The collar carries the forearm's roll drive and plugs into the elbow housing. Distances run forward from the housing's front face, angles upward from the far side, which is the left as you look forward.

Housing: 128 mm bore, 42 deep; screws can enter all round at −15. Reducer: put in from behind, 90 mm across with a 76 mm spigot forward, mounting face at 18, twelve M3 screws on an 84 circle. Motor plate: bolts to the collar's rear, M3 at radius 58.5, at 0, 20, 160 and 180°. The tip of one M4 motor screw comes flush with the plate's front, 54.5 above the axis and 16.3 to the near side, and shifts up to 2 mm up or down as the belt is tightened. The turning forearm, 124 across, starts at 33. Between the two floats a ring with an 8 mm stop pin at radius 50.5; the pin must be caught after 107° each way from 0° and reaches 4 mm into the collar. Outside, a hose holder needs an M5 thread on top at 16, and the two-pin fork that sets the roll's zero needs a 3 mm hole at 0°, at 25.

Roll torque peaks at 64 N m, bending at 244 N m. The outside is visible. 300 per year.

The reducer must run true to the housing's bore, so spigot and reducer seat are turned in one chucking. I start from 6061 tube, as most of the inside is air.

The spigot is 30 mm long and 127.92 mm across, a slip fit that lets reducer, motor and belt slide in as one module. Its bore is 110 mm, which clears the 90 mm reducer and leaves a 9 mm wall. The modulus is 93,000 mm³, so 244 N m makes under 3 MPa. Five M5 threads go through that wall.

At the front a 13 mm thick web holds the reducer's spigot and its M3 threads. Its face has a bent groove, 8.6 mm wide and 4.1 deep, whose ends stop the pin at 107° each way. Outside, the collar tapers from 138 to 134 mm and is painted.

The part in OpenSCAD (millimetres):

```openscad
// Forearm collar. Z runs forward, with the housing's front face at 172; x points to the far side and y up.

$fn = 96;
TURNED_FN = 360;  // facets of the large turned faces
eps = 0.01;

LEAD = 0.5;  // lead-in chamfers
SPIGOT_PLAY = 0.08;
PITCH = [[2.5, 0.45], [3, 0.5], [4, 0.7], [5, 0.8], [6, 1], [8, 1.25], [10, 1.5], [16, 2]];
DRILL_POINT = 118;
ZERO_FORK = 3;
ZERO_DEEP = 3.5;
HOUSING_R = 72;
HOUSING_END = 172;
COLLAR_R = [69, 67];
COLLAR_END = 203;
COLLAR_SPIGOT = 128;
COLLAR_BORE = 110;
COLLAR_BACK = 142;
COLLAR_SEAT = 190;
COLLAR_SCREW_X = 157;
COLLAR_SCREW_ANGLES = [-42, 13, 167, 222];  // from the near side, upward
COLLAR_PLUG_X = 188;  // a screw on top plugs the thread for a hose holder
ROLL_BELT = 38.2;
ROLL_PLATE_R = 58.5;
ROLL_PLATE_ANGLES = [0, 20, 160, 180];
ROLL_STOP = 214;
ROLL_PIN = 8;
ROLL_PIN_R = 50.5;
ROLL_GROOVE = [8.6, 4.1];  // width, depth
MOTOR_PCD = 46;
WAVE_PCD = 84;
WAVE_SPIGOT = 76;
WAVE_HOLES = 12;
FLUSH = 0.4;  // the screws' holes start this far, or twice this, off the nominal skins
RELIEF_D = 9;
RELIEF_DEEP = 1.5;

function polar(r, angle, x = 0, y = 0) = [x + r * cos(angle), y + r * sin(angle)];

function bolt_circle(pcd, count, first = 0) =
    [for (k = [0 : count - 1]) polar(pcd / 2, first + 360 * k / count)];

// The radius of a pilot that slips into a seat of diameter d.
function fit(d, play) = (d - play) / 2;

// The height of a drill's point.
function point_height(r) = r / tan(DRILL_POINT / 2);

// A turned profile of [r, z], with a chamfer at each corner that has a third number.
function chamfered(profile) =
    let (n = len(profile))
    [for (i = [0 : n - 1])
        let (p = profile[i], corner = [p[0], p[1]])
        each len(p) < 3 ? [corner] :
            [for (j = [i + n - 1, i + 1])
                let (q = profile[j % n], way = [q[0], q[1]] - corner)
                corner + way * p[2] / norm(way)]];

// A bent slot whose ends stop a pin at these angles.
module pin_track(r, width, pin, start, end) {
    spare = (width - pin) / 2 / r * 180 / PI;
    first = start + spare;
    last = end - spare;
    steps = 240;
    polygon([
        for (i = [0 : steps]) polar(r + width / 2, first + (last - first) * i / steps),
        for (i = [steps : -1 : 0]) polar(r - width / 2, first + (last - first) * i / steps)
    ]);
    for (angle = [first, last])
        rotate(angle) translate([r, 0]) circle(d = width);
}

module drilled(d, depth) {
    translate([0, 0, -depth]) cylinder(d = d, h = depth + eps);
}

// A blind hole that ends in the drill's point.
module pointed(d, depth) {
    rotate_extrude()
        polygon([[0, 1], [d / 2, 1], [d / 2, -depth], [0, -depth - point_height(d / 2)]]);
}

// A thread at its major diameter; under a blind one the core drill goes three pitches on.
module tapped(m, depth, through = false) {
    pitch = lookup(m, PITCH);
    core = (m - pitch) / 2;
    end = depth + 3 * pitch;
    if (through)
        drilled(m, depth + eps);
    else
        rotate_extrude()
            polygon([[0, eps], [m / 2, eps], [m / 2, -depth], [core, -depth],
                     [core, -end], [0, -end - point_height(core)]]);
}

// Holes that go forward from a face at z.
module from_behind(points, z) {
    for (p = points)
        translate([p[0], p[1], z]) rotate([180, 0, 0]) children();
}

// Holes that go inward from radius r.
module round_forearm(z, r, angles) {
    for (angle = angles)
        rotate(180 - angle) translate([r, 0, z]) rotate([0, 90, 0]) children();
}

ROLL_CASE_SCREWS = bolt_circle(WAVE_PCD, WAVE_HOLES, 180 / WAVE_HOLES);
ROLL_PLATE_HOLES = [for (angle = ROLL_PLATE_ANGLES) polar(ROLL_PLATE_R, angle)];
COLLAR_RELIEF = polar(MOTOR_PCD / 2, 135, 0, ROLL_BELT);  // under the tip of a motor screw

FOREARM_COLLAR = [
    [COLLAR_BORE / 2, COLLAR_BACK, LEAD],
    [fit(COLLAR_SPIGOT, SPIGOT_PLAY), COLLAR_BACK, 1],
    [fit(COLLAR_SPIGOT, SPIGOT_PLAY), HOUSING_END],
    [COLLAR_R[0], HOUSING_END, 0.8],
    [COLLAR_R[1], COLLAR_END, 1],
    [WAVE_SPIGOT / 2, COLLAR_END],
    [WAVE_SPIGOT / 2, COLLAR_SEAT, LEAD],
    [COLLAR_BORE / 2, COLLAR_SEAT]
];

// End view of the groove for the roll's stop pin.
module roll_track() {
    pin_track(ROLL_PIN_R, ROLL_GROOVE[0], ROLL_PIN, -ROLL_STOP / 2, ROLL_STOP / 2);
}

module collar() {
    difference() {
        rotate_extrude($fn = TURNED_FN) polygon(chamfered(FOREARM_COLLAR));

        from_behind(ROLL_CASE_SCREWS, COLLAR_SEAT)
            tapped(3, COLLAR_END - COLLAR_SEAT, through = true);
        from_behind(ROLL_PLATE_HOLES, COLLAR_BACK)
            tapped(3, 8);
        round_forearm(COLLAR_SCREW_X, HOUSING_R + 2 * FLUSH, COLLAR_SCREW_ANGLES)
            tapped(5, 18, through = true);
        round_forearm(COLLAR_SCREW_X, HOUSING_R - FLUSH, [90])
            tapped(5, 18, through = true);
        round_forearm(COLLAR_PLUG_X, (COLLAR_R[0] + COLLAR_R[1]) / 2 + FLUSH, [90])
            tapped(5, 8.5);
        from_behind([COLLAR_RELIEF], COLLAR_BACK)
            drilled(RELIEF_D, RELIEF_DEEP);
        translate([0, 0, COLLAR_END - ROLL_GROOVE[1]])
            linear_extrude(height = ROLL_GROOVE[1] + eps) roll_track();
        round_forearm(COLLAR_END - 6, COLLAR_R[1] + 0.4, [180])
            pointed(ZERO_FORK, ZERO_DEEP);
    }
}

collar();
```
